Design the stand for a tilting tray's hinge and crank drive on a robot's deck, 4,000 a year. Take as datum the deck under the crank axis, in the gearbox's face. The axis runs forward, 24 mm up; behind the face sits the gearbox (25 mm pilot, four M4 on a 35 mm circle), whose shaft runs to a flange bearing 81 mm ahead, on two M6 45 mm apart. The hinge, an 8 mm shaft in 10 mm bushes with 1 mm flanges, is 85 mm right and 40 mm up, between tray cheeks 84 mm apart. M5 deck screws come up from below, 18.5 and 62.5 mm ahead, 17 and 73 mm right. A 15 mm crank, 9.5 mm ahead, sweeps 38 mm and dips leftward through the deck. Link force is 370 N either way. A home switch, on two M3 side by side, 10.5 mm apart and centred 40 mm left and 26 mm up, needs ±1 mm of adjustment in height.

Gearbox, outboard bearing and both hinge bushes must stay in line under 370 N, so one piece should hold them all. A U of 3 mm S355, laser cut and bent, does this without welding. It is 81 mm wide, which leaves 0.5 mm a side to the tray's cheeks after the 1 mm bush flanges.

Bending would spoil the alignment of holes cut in the flat, so the two 10 mm hinge seats are drilled and reamed in line afterwards.

The crank dips below the foot and needs a notch there. I run the notch out through the rear bend and end it in a round relief, so that the bend that remains lies fully on the die. Four 6.4 mm holes in the foot take M5 clinch nuts for the deck screws.

The rear upright takes the gearbox's pilot and screws. The front one has a 13 mm hole for the shaft, holes for two M6 clinch nuts, and four 8 mm holes through which a straight driver reaches the gearbox screws. An arm on it carries the home switch on upright slots with 2 mm of travel.

CAD program (FreeCAD, mm):

```python
"""Tilt frame. The notch for the crank runs out through the rear bend, and ends in a round relief.

The origin is the robot's; the brief's datum lies at x 44.5, y -67, z 64.
"""

import FreeCAD as App
import Part
from FreeCAD import Vector
from math import cos, radians, sin

SIDES = (1, -1)  # front, rear along x, or left, right along y; x points forward, y left
TILT_X = 85
MOTOR_D = 42
PILOT_D = 25
FACE_SCREW_R = 17.5
SHOULDER_L = 9.5
DECK_Z, DECK_T = 61, 3
DECK_TOP = DECK_Z + DECK_T
HINGE, CRANK_AXIS = (-152, 104), (-67, 88)
CARRIER_W = 88
CARRIER_T = 2
CLOSURE_Z = 112
LUG_R = 9
FRAME_T, FRAME_Y, FRAME_PLAY, DRIVER_HOLE = 3, (-154, -41), 0.5, 8
PIN_D = 8
BUSH_WALL = 1
BUSH_FLANGE = 1
BUSH_SEAT = PIN_D + 2 * BUSH_WALL
FRAME_W = CARRIER_W - 2 * (CARRIER_T + BUSH_FLANGE + FRAME_PLAY)
FRAME_X = TILT_X - FRAME_W / 2
CRANK_X = FRAME_X + SHOULDER_L
FRAME_SCREWS = [(TILT_X + s * 22, y) for s in SIDES for y in (-140, -84)]
CRANK_WINDOW = (CRANK_X + 20.5, -49, 46, 34)  # x, y, length, width
FRAME_WINDOW, FRAME_WINDOW_Y = (24, 64), -110
SHAFT_HOLE = 13
OUTBOARD_PITCH = 45
SENSOR_Y = -27
SENSOR_GAP = 2
SENSOR_HOLES = 10.5
SENSOR_HOLE_DROP = 20
SENSOR_ARM = [(FRAME_Y[1], 78), (SENSOR_Y + 10, 82), (SENSOR_Y + 10, 98)]
SENSOR_Z = CLOSURE_Z - SENSOR_GAP
SENSOR_SCREWS = [(SENSOR_Y + s * SENSOR_HOLES / 2, SENSOR_Z - SENSOR_HOLE_DROP) for s in SIDES]


def polar(centre, radius, angle):
    return centre[0] + radius * cos(radians(angle)), centre[1] + radius * sin(radians(angle))


FACE_SCREWS = [polar(CRANK_AXIS, FACE_SCREW_R, 45 + 90 * k) for k in range(4)]


def bend(centre, first, second, length, t):
    """A right-angle bend with an inner radius of t, between two directions seen from its centre."""
    axis = first.cross(second)
    start = centre - axis * (length / 2)
    middle = (first + second) * cos(radians(45))
    profile = Part.Wire([
        Part.Arc(start + first * 2 * t, start + middle * 2 * t, start + second * 2 * t).toShape(),
        Part.makeLine(start + second * 2 * t, start + second * t),
        Part.Arc(start + second * t, start + middle * t, start + first * t).toShape(),
        Part.makeLine(start + first * t, start + first * 2 * t),
    ])
    return Part.Face(profile).extrude(axis * length)


def window(x, y, length, width, radius):
    """A cutter through the base, centred on x, y, with rounded corners."""
    box = Part.makeBox(length, width, FRAME_T, Vector(x - length / 2, y - width / 2, DECK_TOP))
    return box.makeFillet(radius, [e for e in box.Edges if e.BoundBox.ZLength > FRAME_T / 2])


def slot(x, y, z, length, width, depth):
    """An upright slot of the given overall length, cut from x by depth."""
    r, h = width / 2, (length - width) / 2
    profile = Part.Wire([
        Part.makeLine(Vector(x, y + r, z - h), Vector(x, y + r, z + h)),
        Part.Arc(Vector(x, y + r, z + h), Vector(x, y, z + h + r), Vector(x, y - r, z + h)).toShape(),
        Part.makeLine(Vector(x, y - r, z + h), Vector(x, y - r, z - h)),
        Part.Arc(Vector(x, y - r, z - h), Vector(x, y, z - h - r), Vector(x, y + r, z - h)).toShape(),
    ])
    return Part.Face(profile).extrude(Vector(depth, 0, 0))


OUTBOARD_SCREWS = [polar(CRANK_AXIS, OUTBOARD_PITCH / 2, turn) for turn in (0, 180)]

near, far = FRAME_Y
foot, notch = DECK_TOP + 2 * FRAME_T, CRANK_WINDOW[1] - CRANK_WINDOW[3] / 2

base = Part.makeBox(FRAME_W - 4 * FRAME_T, far - near, FRAME_T, Vector(FRAME_X + 2 * FRAME_T, near, DECK_TOP))
window_end = CRANK_WINDOW[0] + CRANK_WINDOW[2] / 2
cutters = [
    window((FRAME_X + window_end) / 2, CRANK_WINDOW[1], window_end - FRAME_X, CRANK_WINDOW[3], 3),
    window(TILT_X, FRAME_WINDOW_Y, *FRAME_WINDOW, 6),
]
cutters += [Part.makeCylinder(6.4 / 2, FRAME_T, Vector(x, y, DECK_TOP)) for x, y in FRAME_SCREWS]
base = base.cut(cutters)

parts = []
for s, end in zip(SIDES, (far, notch)):
    centre = Vector(TILT_X + s * (FRAME_W / 2 - 2 * FRAME_T), (near + end) / 2, foot)
    parts.append(bend(centre, Vector(0, 0, -1), Vector(s, 0, 0), end - near, FRAME_T))

    face_x = TILT_X + s * FRAME_W / 2
    lug_y, lug_z, top = HINGE[0] - LUG_R, HINGE[1] + LUG_R, CRANK_AXIS[1] + MOTOR_D / 2
    outline = [(near, foot), (far, foot), *(SENSOR_ARM if s > 0 else []), (far, top), (-115, top), (-135, lug_z),
               (lug_y, lug_z), (lug_y, 92), (near, 80), (near, foot)]
    profile = Part.makePolygon([Vector(face_x, y, z) for y, z in outline])
    upright = Part.Face(profile).extrude(Vector(-s * FRAME_T, 0, 0))
    corners = [e for e in upright.Edges if e.BoundBox.XLength > FRAME_T / 2 and e.CenterOfMass.z > foot + 1]
    upright = upright.makeFillet(7, corners)

    holes = [(HINGE, BUSH_SEAT / 2)]
    if s > 0:
        holes += [(p, 8.7 / 2) for p in OUTBOARD_SCREWS]
        holes.append((CRANK_AXIS, SHAFT_HOLE / 2))
        # a straight driver reaches the gearbox's screws through these
        holes += [(p, DRIVER_HOLE / 2) for p in FACE_SCREWS]
    else:
        holes.append(((notch + FRAME_T / 2, foot), FRAME_T / 2))
        holes.append((CRANK_AXIS, PILOT_D / 2 + 0.1))
        holes += [(p, 4.5 / 2) for p in FACE_SCREWS]
    cutters = [Part.makeCylinder(r, FRAME_T, Vector(face_x, y, z), Vector(-s, 0, 0)) for (y, z), r in holes]
    if s > 0:
        cutters += [slot(face_x, y, z, 5.4, 3.4, -s * FRAME_T) for y, z in SENSOR_SCREWS]
    parts.append(upright.cut(cutters))

result = base.multiFuse(parts).removeSplitter()
Part.show(result)
```
